Two wrist gearboxes in each robot need a cap that carries their 12 mm input shaft; at 300 robots that is 600 a year. From the gearbox's input face: its flange is 79 mm across with six M4 screws on a 71 circle and a 53 × 1.5 O-ring in its face, its recess 48 across and 3 deep, and moving parts begin 7 inside. Outside, whatever drives the shaft starts at 16. On one gearbox that is a belt pulley, bored 27 mm to reach over the cap to 7.5 from that face, pulling about 40 N plus the belt's tension. On the other it is a bevel gear, about 70 N, in a grease-filled bore of 36 mm that the cap has to close; a rebate at the bore's mouth, 40 across and 1.15 deep, takes a 36 × 1.5 O-ring. Shafts reach 6,200 rpm, and the gearbox's grease must stay in.

Both gearboxes get the same cap, since one part made 600 times is cheaper than two made 300 times. It is turned from 6061 bar.

A pull on the end of a shaft is best held by two bearings well apart. The boss uses nearly all the length there is, from 16 mm outside to 6 inside, which sets two 12 × 21 × 5 ball bearings 17 mm apart at their middles. It is 26 across, so the pulley passes over it and the belt pulls close to the outer bearing. Behind the inner bearing, which faces the grease, sits a 12 × 19 × 3 lip seal, held by a rib between the two. On the bevel gear's side the outer bearing faces grease too, and has only its own rubber seals against it. What passes them can creep under the lip seal from behind, so gearbox and bevel gears must get the same grease.

The flange is 4 mm thick and is clamped by the gearbox's own screws, and a 48 mm pilot centres it. Its face presses on the gearbox's O-ring, which seals that joint. A step of 35.8 mm fits the 36 mm bore and holds an O-ring in the rebate at its mouth, where the flange squeezes it from 1.5 to 1.15 mm. On the belt side it simply does nothing, and stays 1.5 mm clear of the pulley.

CAD program (build123d, mm):

```python
"""Bearing cap. Carries a wrist unit's input shaft in two ball bearings, with a lip seal between them.

z = 0 is the gearbox's input face, and +z points into the gearbox.
"""

import math
from typing import NamedTuple
from build123d import *

STOCK = 3                           # on cast faces that are machined
FIT = 0.04                          # comes off every pilot
PRESS = 0.02                        # tightness of a press fit; the bearings' seats here take half of it
RUN = 0.1                           # gap round the step in its bore
LEAD = 0.5                          # lead-in chamfer
FACE_MILL_R = 25
PITCH = {3: 0.5, 4: 0.7, 5: 0.8, 6: 1.0, 8: 1.25, 10: 1.5, 12: 1.75, 14: 2.0}
TAP_DRILL = {3: 2.5, 4: 3.3, 5: 4.2, 6: 5.0, 8: 6.8, 10: 8.5, 12: 10.2}
CLEAR = {3: 3.4, 4: 4.5, 5: 5.5, 6: 6.6, 8: 9, 10: 11, 14: 15.5}
WAVE_FLANGE = 79
WAVE_CIRCLE, WAVE_SCREWS, WAVE_PILOT, WAVE_PILOT_H = 71, 6, 48, 3
B6801 = (12, 21, 5)
SMALL_SEAL, SEAL_GAP = (12, 19, 3), 0.5
END_PLAY = 0.1                      # of the wrist's shafts between their bearings
CAP_T, CAP_BOSS, CAP_OUT, CAP_IN, CAP_RIB = 4, 26, -16, 6, 16       # flange's thickness, boss's diameter, z of its outer and inner ends, rib's bore
WRIST_BORE = (18, 16)               # radius and floor of the way for the mitre gear


def polar(r, angle):
    return r * math.cos(math.radians(angle)), r * math.sin(math.radians(angle))


def ring(place, circle, count, start=0.0):
    return [place * Pos(*polar(circle / 2, start + k * 360 / count)) for k in range(count)]


def outline(corners, inset=0.0):
    """A polygon; a third number rounds that corner."""
    with BuildSketch() as s:
        Polygon(*[c[:2] for c in corners], align=None)
        for x, y, r in (c for c in corners if len(c) > 2):
            fillet(s.vertices().sort_by_distance((x, y, 0))[0], r)
        if inset:
            offset(amount=-inset, kind=Kind.INTERSECTION)
    return s.sketch


def slab(x0, x1, y0, y1, r=0.0):
    with BuildSketch() as s:
        with Locations(((x0 + x1) / 2, (y0 + y1) / 2)):
            RectangleRounded(x1 - x0, y1 - y0, r) if r else Rectangle(x1 - x0, y1 - y0)
    return s.sketch


def prism(sketch, z0, z1, mode=Mode.ADD, on=Location()):
    extrude(on * Pos(0, 0, z0) * sketch, amount=z1 - z0, dir=Plane(on).z_dir, mode=mode)


def spun(profile, on=Location(), mode=Mode.ADD):
    """A revolve of (radius, z) corners about the z of a place; a third number rounds that corner."""
    revolve(on * Plane.XZ.location * outline(profile), Axis(on.position, Plane(on).z_dir), mode=mode)


def broken(profile, edge=LEAD):
    """A turned profile with its square outer corners chamfered; a third number sets that corner's chamfer."""
    turn = math.copysign(1, sum(a[0] * b[1] - b[0] * a[1] for a, b in zip(profile, profile[1:] + profile[:1])))
    out = []
    for before, corner, after in zip(profile[-1:] + profile[:-1], profile, profile[1:] + profile[:1]):
        p = Vector(corner[:2])
        u, v = (p - Vector(before[:2])).normalized(), (Vector(after[:2]) - p).normalized()
        size = corner[2] if len(corner) > 2 else edge
        out += [p - u * size, p + v * size] if size and p.X and turn * u.cross(v).Z > 0.99 else [p]
    return [(round(p.X, 4), round(p.Y, 4)) for p in out]


class Cut(NamedTuple):
    """Round cuts at places whose z points out of the metal."""
    name: str
    kind: str           # drill, tap, ream, sink (a flat-bottomed seat), bore (a milled fit)
    at: list
    d: float
    depth: float
    stock: float = 0    # metal above the mouth that the tool passes first
    cored: float = 0    # diameter that is open beforehand
    lead: float = 0     # chamfer at the mouth
    point: float = 140  # the drill's angle
    island: float = 0   # diameter in the middle of a bore that is left standing


class Flat(NamedTuple):
    """A face that a face mill clears, w by h about its place."""
    name: str
    at: Location
    w: float
    h: float
    stock: float = STOCK
    inside: bool = False    # the cutter goes down in the middle, through an opening


def drilled_depth(cut):
    """A tap needs three pitches of hole under it, a reamer two millimetres."""
    return cut.depth + {"tap": 3 * PITCH.get(cut.d, 0), "ream": 2}.get(cut.kind, 0)


def point_length(cut, r):
    return r / math.tan(math.radians(cut.point / 2))


def reamer_drill(d):
    """The stock drill that goes before a reamer."""
    return round(d - 0.2, 1) if d < 13 else round(d) - 0.5


def tool_shape(cut):
    r = cut.d / 2
    mouth = [(r + cut.lead, cut.stock), (r + cut.lead, 0), (r, -cut.lead)] if cut.lead else [(r, cut.stock)]
    if cut.kind in ("sink", "bore"):
        tip = [(r, -cut.depth), (cut.island / 2, -cut.depth)]
    else:
        core = {"tap": TAP_DRILL.get(cut.d, 0) / 2, "ream": reamer_drill(cut.d) / 2}.get(cut.kind, r)
        deep = drilled_depth(cut)
        tip = [(r, -cut.depth), (core, -cut.depth), (core, -deep), (0, -deep - point_length(cut, core))]
    with BuildPart() as tool:
        spun(list(dict.fromkeys([(cut.island / 2, cut.stock), *mouth, *tip])))
    return tool.part


def machine(cuts):
    """Takes faces, bores and holes off the piece that is being built."""
    for cut in cuts:
        if isinstance(cut, Flat):
            prism(slab(-cut.w / 2, cut.w / 2, -cut.h / 2, cut.h / 2, FACE_MILL_R), 0, cut.stock + 1, Mode.SUBTRACT, cut.at)
        else:
            shape = tool_shape(cut)
            with Locations(*cut.at):
                add(shape, mode=Mode.SUBTRACT)


SEAT_R = (B6801[1] - PRESS / 2) / 2
SEAL_R, SEAL_DEPTH = SMALL_SEAL[1] / 2, B6801[2] + SEAL_GAP + SMALL_SEAL[2]        # the lip seal lies behind the inner bearing
CAP_STEP = (WRIST_BORE[0] - RUN, -CAP_T - 2)        # carries the O-ring that closes the wrist's gear room
CAP_PROFILE = broken([(SEAT_R, CAP_OUT), (CAP_BOSS / 2, CAP_OUT), (CAP_BOSS / 2, CAP_STEP[1]), CAP_STEP, (CAP_STEP[0], -CAP_T),
                      ((WAVE_FLANGE - FIT) / 2, -CAP_T), ((WAVE_FLANGE - FIT) / 2, 0), ((WAVE_PILOT - FIT) / 2, 0),
                      ((WAVE_PILOT - FIT) / 2, WAVE_PILOT_H - 0.5), (CAP_BOSS / 2, WAVE_PILOT_H - 0.5), (CAP_BOSS / 2, CAP_IN), (SEAT_R, CAP_IN), (SEAT_R, CAP_IN - B6801[2]),
                      (SEAL_R, CAP_IN - B6801[2], 0.3), (SEAL_R, CAP_IN - SEAL_DEPTH), (CAP_RIB / 2, CAP_IN - SEAL_DEPTH, 0), (CAP_RIB / 2, CAP_OUT + B6801[2] + END_PLAY, 0), (SEAT_R, CAP_OUT + B6801[2] + END_PLAY)], 0.4)
CAP_CUTS = [Cut("Screw holes", "drill", ring(Location(), WAVE_CIRCLE, WAVE_SCREWS), CLEAR[4], CAP_T + 1)]
profile = CAP_PROFILE
cuts = CAP_CUTS

with BuildPart() as p:
    spun(profile)
    machine(cuts)

result = p.part
```
